Our racing quadcopter, at most 120 g, lands on its battery: a soft pack 54 mm long, 30 wide and 10 high, with no case. Protect it from the ground and from being pushed out lengthwise in a crash, where the load may reach 100 N.

A strap, 10 mm wide and 0.9 thick, goes round pack and guard at mid-length and holds both to the frame above. It should not scrape on concrete. The pack's leads come out at its long sides near one end, more than 3 mm above its base, and must stay free. Pilots change packs in a hurry, so the guard has to fit either way round. Mass counts against speed. Plan for 2,000 a year, used on grass, grit and hard floors.

Repeated scraping and blows call for a tough material, and the load in a crash for a stiff one, so the guard is moulded in PA12. A closed floor 4 mm thick lies under the pack. Walls 2.4 mm thick close both ends and stand 4.5 mm up the pack, with 54.4 mm between them. The long sides stay open for the leads, and both ends are alike, so it can't be fitted wrongly.

The strap runs in a groove 10.4 mm wide and 1.4 mm deep across the sole, 0.5 mm clear of the ground. A 1 mm groove would leave only 0.1 mm, and the strap would scrape on rough concrete or once the sole had worn by 0.1 mm. A guard worn by 0.5 mm is due for replacement. At the groove the guard narrows to the pack's own 30 mm, so the strap pulls straight on both. On either side of the strap it flares to almost 36 mm for a steadier stance.

At 100 N an end wall's root sees 100 × 2.25 / (27 × 2.4² / 6) = 9 MPa, where PA12 yields at about 40. The floor is weakest at the groove, with 100 × 3.55 / (30 × 2.6² / 6) + 100 / (30 × 2.6) = 12 MPa. Held by the strap, the loaded end sinks 355 × 5.2 × 24.6 / (1100 × 44) + 425 × 22² / (2 × 1100 × 160) = 1.5 mm, so its 4.5 mm wall still holds the pack. TPU is tough too, but PA12 is some ten times as stiff: in TPU the end would sink by more than the wall's height and let the pack out.

The guard weighs about 7.5 g. A 2 mm floor of TPU with two windows of 24 × 18 mm would save about 5 g, but beside the windows only two strips about 3 mm wide would be left, with the load 3.25 mm above their middle: 100 × 3.25 / (2 × 3 × 2² / 6) + 100 / (2 × 3 × 2) = 90 MPa, where moulded TPU tears at 35 to 50. A sharp stone could also reach the pack through the windows, and a pierced lithium polymer pack can burn.

CAD program (FreeCAD, mm):

```python
"""Battery guard, moulded in PA12: TPU would bend and let the pack out."""

import math
import FreeCAD as App
import Part
from FreeCAD import Vector

BATTERY_W = 30
BATTERY_L = 54
GUARD_FLOOR, GUARD_WALL, GUARD_H, GUARD_END_W, GUARD_WIDE, GUARD_DRAFT = 4, 2.4, 8.5, 27, 36, 1.5
GUARD_ROOM = BATTERY_L + 0.4
GUARD_FLARE, GUARD_WAIST = 16, 7.5  # from an end to the widest place; half the length of the waist
STRAP_W = 10
STRAP_GROOVE = 1.4
STRAP_PLAY = 0.4


def corner_arcs(corners, z):
    """Start, middle and end of the arc at each corner (x, y, radius)."""
    spots = [Vector(x, y, z) for x, y, _ in corners]
    for before, at, after, (_, _, radius) in zip(spots[-1:] + spots, spots, spots[1:] + spots[:1], corners):
        back, ahead = (before - at).normalize(), (after - at).normalize()
        half = back.getAngle(ahead) / 2
        run = radius / math.tan(half)
        yield at + back * run, at + (back + ahead).normalize() * (radius / math.sin(half) - radius), at + ahead * run


def outline(corners, z=0):
    """A wire through corners (x, y, radius), at height z."""
    arcs = list(corner_arcs(corners, z))
    edges = []
    for (start, middle, end), following in zip(arcs, arcs[1:] + arcs[:1]):
        edges.append(Part.Arc(start, middle, end).toShape())
        edges.append(Part.LineSegment(end, following[0]).toShape())
    return Part.Wire(edges)


def both_sides(half):
    return half + [(-x, y, r) for x, y, r in reversed(half) if x]


def end_wall_outline(inset, z):
    """The rounded rectangle of an end wall, centred on the z axis and drawn in by inset."""
    x, y, r = GUARD_END_W / 2 - inset, GUARD_WALL / 2 - inset, 0.8 - inset
    return outline(both_sides([(x, -y, r), (x, y, r)]), z)


GUARD_L = GUARD_ROOM + 2 * GUARD_WALL
GUARD_CORNER = [(GUARD_END_W / 2, -GUARD_L / 2, 0.8), (GUARD_END_W / 2, GUARD_WALL + 0.6 - GUARD_L / 2, 2), (GUARD_WIDE / 2, GUARD_FLARE - GUARD_L / 2, 2), (BATTERY_W / 2, -GUARD_WAIST, 3)]
GUARD_OUTLINE = both_sides(GUARD_CORNER + [(x, -y, r) for x, y, r in reversed(GUARD_CORNER)])  # it fits either way round

floor = Part.Face(outline(GUARD_OUTLINE))
guard = floor.extrude(Vector(0, 0, GUARD_FLOOR))

draw_in = (GUARD_H - GUARD_FLOOR) * math.tan(math.radians(GUARD_DRAFT))
end_wall = Part.makeLoft([end_wall_outline(0, GUARD_FLOOR), end_wall_outline(draw_in, GUARD_H)], True, True)
wall_y = (GUARD_L - GUARD_WALL) / 2
guard = guard.multiFuse([end_wall.translated(Vector(0, y, 0)) for y in (-wall_y, wall_y)]).removeSplitter()

groove_w = STRAP_W + STRAP_PLAY
groove = Part.makeBox(GUARD_WIDE, groove_w, STRAP_GROOVE, Vector(-GUARD_WIDE / 2, -groove_w / 2, 0))
guard = guard.cut(groove)  # the strap lies clear of the ground

result = guard
Part.show(result)
```
